A safety scanner, 60 mm across and 62 mm high, stands on a robot's flat deck near a corner and needs a bracket that holds a small steel roof, 116 mm wide, centrally over it. From the scanner's axis at deck level, the roof's underside is at 78 mm, and its flat ends 38 mm behind the axis. The beam turns in a plane 45 mm up and must see backward along the robot's outer flank; behind and inboard, the robot's own housing blocks the view anyway. Two 4 mm leads leave the scanner's back at 22 mm height. Someone may lean on the roof with 100 N along the robot. Two per robot make 120 a year, used in the open, in mist.

The support has to stand behind the scanner, exactly where the beam should pass. So I cut a slot 16 mm high into the upright, centred on the 45 mm scan plane and open on the outer side. What remains is a neck 22 mm wide on the inboard side, where the housing hides the view already.

The neck sets the thickness. Leaning with 100 N at 78 mm height puts 4.1 N m on the slot's lower edge, and 4 mm steel of 22 mm width takes that at 70 MPa. The neck's middle is 19 mm inboard of the roof's, so a lean also twists it. At worst the hand is on the roof's outer edge, 77 mm from the neck's middle: that adds 7.7 N m of twist and 73 MPa of shear. Together they make about 145 MPa, and S235 mild steel yields at 235 MPa, so 4 mm holds.

The piece is a strip 60 mm wide, laser cut and bent twice to a Z. The upper leg runs forward over the scanner, and the roof is welded on it. The foot runs backward, so its two M5 screws stay reachable. The upright stands 10 mm behind the scanner, with a 16 mm hole at 22 mm height for a grommet.

The model, in CadQuery:

```python
"""Lidar post. The origin lies under the lidar's axis."""

import cadquery as cq

CLEAR = {3: 3.4, 4: 4.5, 5: 5.5, 6: 6.6, 8: 9, 10: 11}
SMALL_GROMMET = 16
SHEET = 2
HEAVY = 4
ROOF_H = 80
ROOF_POST_W = 60
ROOF_POST_Y = 40
ROOF_FOOT = 30
ROOF_SCREWS = [(-20, 61), (20, 61)]
LIDAR_LEAD_Z = 22
SCAN_SLOT, SCAN_Z, SCAN_NECK = 16, 45, 22  # each lidar looks along its own flank through its post

back, top = ROOF_POST_Y + HEAVY, ROOF_H - SHEET

# bends have an inside radius of HEAVY
post = (
    cq.Workplane("YZ")
    .moveTo(back + ROOF_FOOT, HEAVY)
    .lineTo(back + HEAVY, HEAVY)
    .tangentArcPoint((back, 2 * HEAVY), relative=False)
    .lineTo(back, top - 2 * HEAVY)
    .tangentArcPoint((back - 2 * HEAVY, top), relative=False)
    .lineTo(0, top)
    .lineTo(0, top - HEAVY)
    .lineTo(back - 2 * HEAVY, top - HEAVY)
    .tangentArcPoint((ROOF_POST_Y, top - 2 * HEAVY), relative=False)
    .lineTo(ROOF_POST_Y, 2 * HEAVY)
    .tangentArcPoint((back + HEAVY, 0), relative=False)
    .lineTo(back + ROOF_FOOT, 0)
    .close()
    .extrude(ROOF_POST_W / 2, both=True)
)

screws = cq.Workplane("XY").pushPoints(ROOF_SCREWS).circle(CLEAR[5] / 2).extrude(HEAVY)
grommet = (
    cq.Workplane("XZ", origin=(0, back, LIDAR_LEAD_Z))
    .circle(SMALL_GROMMET / 2)
    .extrude(HEAVY)
)
scan_slot = (
    cq.Workplane("XZ", origin=(ROOF_POST_W / 2, back, SCAN_Z))
    .rect(2 * (ROOF_POST_W - SCAN_NECK), SCAN_SLOT)
    .extrude(HEAVY)
    .edges("|Y")
    .fillet(4)
)

result = post.cut(screws).cut(grommet).cut(scan_slot)
```
